In each of three bearing cartridges in a robot's wrist, a 15 mm shaft runs in two ball bearings of 15 × 32 × 9 mm, whose outer rings lie against shoulders 26 mm apart with a 27 mm bore between them. When a gear is pressed onto the shaft it pushes on one inner ring, 21 mm across, and this piece must pass that force to the other inner ring and the shaft's shoulder, not through the balls. It turns with the shaft in oil; 6,000 are needed a year.

The length decides whether this piece works. If it is shorter than the distance between the cartridge's shoulders, the press loads the balls; if longer, the bearings are forced apart. The program draws it finished, at 26 mm nominal. Grinding can only shorten it, so I turn it to 26.3 mm and then grind both ends to the distance measured in its own cartridge.

The outside is 20 mm, just under the inner rings' 21 mm. It therefore touches only the inner rings and stays 3.5 mm clear of the cartridge's bore. The inside is 15.2 mm, so it slides over the shaft and doesn't have to be pressed on.

Small chamfers on all edges keep burrs off the ring faces.

The load is plain compression, for which C45 is strong enough without hardening. The shape is a plain tube, turned from bar.

CAD program (build123d, mm):

```python
"""Bearing spacer. It lies along z between the cartridge's shoulders, at z = 48 and 74; z = 0 is the wrist's middle plane."""

import math
from types import SimpleNamespace as Sizes
from build123d import *

WAYS = {"+x": (1, 0, 0), "-x": (-1, 0, 0), "+y": (0, 1, 0), "-y": (0, -1, 0), "+z": (0, 0, 1), "-z": (0, 0, -1)}
HERE = Location()
UP = (Align.CENTER, Align.CENTER, Align.MIN)
LEAD_IN = 0.5
LIGHT_PRESS = 0.015
BACKLASH = 0.03  # for gears only: each tooth is thinned by this part of its module


def facing(way, x=0, y=0, z=0):
    """A place whose z points that way, out of the metal."""
    return Plane((x, y, z), (0, 1, 0) if "x" in way else (1, 0, 0), WAYS[way]).location


def at_angles(place, circle, angles):
    return [place * Rot(0, 0, angle) * Pos(circle / 2, 0) for angle in angles]


def ring(place, circle, count, start=0):
    return at_angles(place, circle, [start + 360 * k / count for k in range(count)])


def polar(radius, angle):
    return radius * math.cos(math.radians(angle)), radius * math.sin(math.radians(angle))


def stepped(start, outer, inner=None, rounds=None):
    """A turned shape from z = start on: each step is a diameter and the z at which it ends. rounds: the radius at a corner (diameter, z)."""
    return Sizes(start=start, end=outer[-1][1], outer=outer, inner=inner or [(0, outer[-1][1])], rounds=rounds or {})


SET_SHIM = 1
POCKET_FLOOR = 70
CARTRIDGE_SEAT = 55
CARTRIDGE = stepped(34, [(CARTRIDGE_SEAT - 0.02, POCKET_FLOOR + SET_SHIM), (78, 83)], [(34, 39), (32 - LIGHT_PRESS, 48), (27, 74), (32 - LIGHT_PRESS, 83)])  # the cartridge round this piece; its outside is g6
CARTRIDGE_BEARINGS = (39, 74)
BEARING_SPACER = stepped(CARTRIDGE.inner[1][1], [(20, CARTRIDGE_BEARINGS[1])], [(15.2, CARTRIDGE_BEARINGS[1])])  # matched to its cartridge; it leads the gear's press past the balls


def outline(points):
    """A polygon; a third number rounds that corner."""
    area = sum(a[0] * b[1] - a[1] * b[0] for a, b in zip(points, [*points[1:], points[0]]))
    with BuildSketch() as sketch:
        Polygon(*[p[:2] for p in (points if area > 0 else points[::-1])], align=None)
        for x, y, radius in (p for p in points if len(p) > 2 and p[2]):
            fillet(sketch.vertices().sort_by_distance((x, y, 0))[0], radius)
    return sketch.sketch.face()


def spin(points, place=HERE, mode=Mode.ADD):
    """Revolves an outline of (radius, z) about the place's z."""
    revolve(place * (Plane.XZ * outline(points)), Axis.Z.located(place), mode=mode)


def cut_round(sections):
    """Cuts each line of (radius, z), revolved, at all of its places."""
    cutters = []
    for line, places in sections:
        with BuildPart(mode=Mode.PRIVATE) as cutter:
            spin([(0, line[0][1]), *line, (0, line[-1][1])])
        cutters += [place * cutter.part for place in places]
    if cutters:
        add(cutters, mode=Mode.SUBTRACT)


def hole_line(holes):
    r, floor = holes.d / 2, -holes.depth
    drill = [(r - holes.pitch / 2, floor - 2 * holes.pitch), (r - holes.pitch / 2, floor)] if holes.pitch and not holes.through else []
    seat = [(holes.seat[0] / 2, z) for z in (0, holes.seat[1])] if holes.seat else []
    return [*drill, (r, floor), (r, 0), *seat]


def cut_holes(sets):
    cut_round([(hole_line(holes), holes.places) for holes in sets])


def contour(shape, inside=False):
    """The line of (radius, z) along a turned shape's outside or bore, with a lead-in on each free edge."""
    steps, out = (shape.inner, -1) if inside else (shape.outer, 1)
    points, start = [], shape.start
    for k, (d, end) in enumerate(steps):
        drops = [out * (d - steps[j][0]) / 2 if 0 <= j < len(steps) else math.inf for j in (k - 1, k + 1)]
        first, last = (d > 0 and drop > LEAD_IN and end - start > 2 * LEAD_IN and (d, z) not in shape.rounds for drop, z in zip(drops, (start, end)))
        points += [(d / 2 - out * LEAD_IN, start), (d / 2, start + LEAD_IN)] if first else [(d / 2, start)]
        points += [(d / 2, end - LEAD_IN), (d / 2 - out * LEAD_IN, end)] if last else [(d / 2, end)]
        start = end
    return points


def turn(shape):
    hollow = contour(shape, inside=True)
    spin([(r, z, shape.rounds.get((2 * r, z), 0)) for r, z in contour(shape) + hollow[::-1]])


def cut_clip_groove(groove):
    """A circlip's groove; its place is the outer flank."""
    seat, floor, width = groove.seat / 2, groove.clip.groove / 2, groove.clip.width
    spin([(seat, 0), (floor, 0), (floor, -width), (seat, -width)], groove.place, Mode.SUBTRACT)


def half_tooth(module, count, radius, shift=0, thin=BACKLASH):
    """Half the angle that a 20 degree involute tooth spans at a radius."""
    pressure = math.radians(20)
    there = math.acos(min(1, module * count / 2 * math.cos(pressure) / radius))
    thick = math.pi / 2 + 2 * shift * math.tan(pressure) - thin
    return math.degrees(thick / count + math.tan(pressure) - pressure - math.tan(there) + there)


def cut_teeth(teeth):
    """Cuts the gaps of a spur gear into its blank; a tooth lies on +x."""
    m, tip = teeth.module, teeth.tip / 2
    root, base = tip - 2.25 * m, m * teeth.count / 2 * math.cos(math.radians(20))
    radii = [max(root, base), (max(root, base) + tip) / 2, tip + 0.05 * m]
    angles = [half_tooth(m, teeth.count, r, teeth.shift, teeth.thin) for r in radii]
    with BuildLine(mode=Mode.PRIVATE) as tooth:
        for side in (1, -1):
            ThreePointArc(*[polar(r, side * a) for r, a in zip(radii, angles)])
            if base > root:
                Line(polar(root, side * angles[0]), polar(base, side * angles[0]))
        Line(polar(radii[2], angles[2]), polar(radii[2], -angles[2]))
        Line(polar(root, angles[0]), polar(root, 360 / teeth.count - angles[0]))
    gear = Wire([place * edge for place in ring(HERE, 0, teeth.count) for edge in tooth.edges()])
    extrude(Pos(0, 0, teeth.start) * Face(Wire.make_circle(tip + m), [gear]), teeth.end - teeth.start, dir=(0, 0, 1), mode=Mode.SUBTRACT)


def cut_keyway(shape, width, reach):
    with Locations((reach / 2, 0, shape.start)):
        Box(reach, width, shape.end - shape.start, align=UP, mode=Mode.SUBTRACT)


def cut_key_seats(key):
    with BuildSketch(*[Plane(facing("+x", key.floor, 0, z)) for z in key.at]) as seats:
        SlotOverall(key.length, key.width, rotation=90)
    extrude(seats.sketch, key.width, mode=Mode.SUBTRACT)


shape = BEARING_SPACER
teeth = None
keyway = None
key = None
holes = ()
groove = None

with BuildPart() as piece:
    turn(shape)
    if groove:
        cut_clip_groove(groove)
    if keyway:
        cut_keyway(shape, *keyway)
    if key:
        cut_key_seats(key)
    cut_holes(holes)
    if teeth:
        cut_teeth(teeth)

result = piece.part
```
